This is a vertical rib in the near wall of a plasma table: three per table, 90 a year. It stands between two welded rails, 420 mm apart and 50 mm deep, and must be flush with them inside and out.

All heights are from the rib's middle, on its centre line unless noted:

- Four M6 bolts clamp two guide brackets outside and a bed member inside. They sit at +55 and +197 mm, 10.5 mm either side of the centre line, in welded sleeves of 10 mm outside diameter.
- From inside, 4.8 mm tapping screws enter at -156, -140, +41 and +82 mm.
- From outside, two more at -76 and -18 mm hold a hanger for a cable chain and tray, about 50 N at 90 mm from the face.

The bed member brings about 0.7 kN down the inner face. Slag dust and heat are normal here.

Two sleeves side by side span 21 + 10 = 31 mm, so the rib has to be at least that wide inside. A tube of 40 x 50 x 2 mm gives 36 mm inside, and its 50 mm depth matches the rails. It is S235, sawn square to 420 mm and welded between them.

The load of 0.7 kN is light for this section. The 2 mm wall is there for the tapping screws to bite in.

Holes of 10.1 mm pass through both faces for the four sleeves, which keep the M6 bolts from crushing the tube. The screws get 3.8 mm pilots through one wall only: four on the inner face and two on the outer.

The hanger's moment is 50 N x 90 mm = 4.5 Nm. Over screws 58 mm apart that is a pull of about 80 N. All holes are drilled in one jig, since brackets, bed member and hanger must line up along the wall.

The model, in FreeCAD:

```python
"""Hanger rib, laid along x from its middle: +x is up in the wall, +z faces the inside of the table.

Names that end in _Z are heights above the floor; the rib's middle is at WALL_Z, 280.
"""

import FreeCAD as App
import Part
from FreeCAD import Vector

PZ = Vector(0, 0, 1)
NZ = Vector(0, 0, -1)
BOTH = (-1, 1)
PILOT = 3.8  # for a tapping screw 4.8
RIM_Z = 540
SILL_Z = 20
TUBE, TUBE_WALL, TUBE_R, RIB_W = 50, 2, 4, 40
WALL_H = RIM_Z - SILL_Z
WALL_Z = (RIM_Z + SILL_Z) / 2
RIB_L = WALL_H - 2 * TUBE
RIB_SLEEVE = (7, 10)
MODULE_Z, PROFILE_H = 374, 64
BRACKET_BOLT = 39
BOLT_PAIR = 10.5
GUIDE_BOLT_Z = [MODULE_Z - BRACKET_BOLT, MODULE_Z + PROFILE_H + BRACKET_BOLT]
RUNNER_SCREW_Z, SEAT_SCREW_Z, CROSS_SCREW_Z = [124, 140], 321, 362
RIB_SCREW_Z = [*RUNNER_SCREW_Z, SEAT_SCREW_Z, CROSS_SCREW_Z]
HANGER_SCREW_Z = [204, 262]


def rail_holes(places):
    return [Vector(x, 0, TUBE / 2) for x in places], PZ, PILOT, TUBE_WALL


# each set of holes: points, outward direction, diameter, depth
RIB_HOLES = [([Vector(z - WALL_Z, s * BOLT_PAIR, TUBE / 2) for z in GUIDE_BOLT_Z for s in BOTH], PZ, RIB_SLEEVE[1] + 0.1, TUBE),
             rail_holes([z - WALL_Z for z in RIB_SCREW_Z])]
HANGER_RIB_HOLES = ([Vector(z - WALL_Z, 0, -TUBE / 2) for z in HANGER_SCREW_Z], NZ, PILOT, TUBE_WALL)


def drill(shape, *sets):
    for points, way, d, depth in sets:
        shape = shape.cut([Part.makeCylinder(d / 2, depth, p, way * -1) for p in points])
    return shape


def rounded_bar(length, width, height, radius):
    """Bar along x, centred on the origin, with its long edges rounded."""
    bar = Part.makeBox(length, width, height, Vector(-length / 2, -width / 2, -height / 2))
    return bar.makeFillet(radius, [e for e in bar.Edges if abs(e.BoundBox.XLength - length) < 0.01])


def steel_tube(length, width, height, *holes):
    """Rectangular tube along x."""
    outside = rounded_bar(length, width, height, TUBE_R)
    inside = rounded_bar(length, width - 2 * TUBE_WALL, height - 2 * TUBE_WALL, TUBE_R - TUBE_WALL)
    return drill(outside.cut(inside), *holes)


def make_hanger_rib():
    return steel_tube(RIB_L, RIB_W, TUBE, *RIB_HOLES, HANGER_RIB_HOLES)


result = make_hanger_rib()
Part.show(result)
```
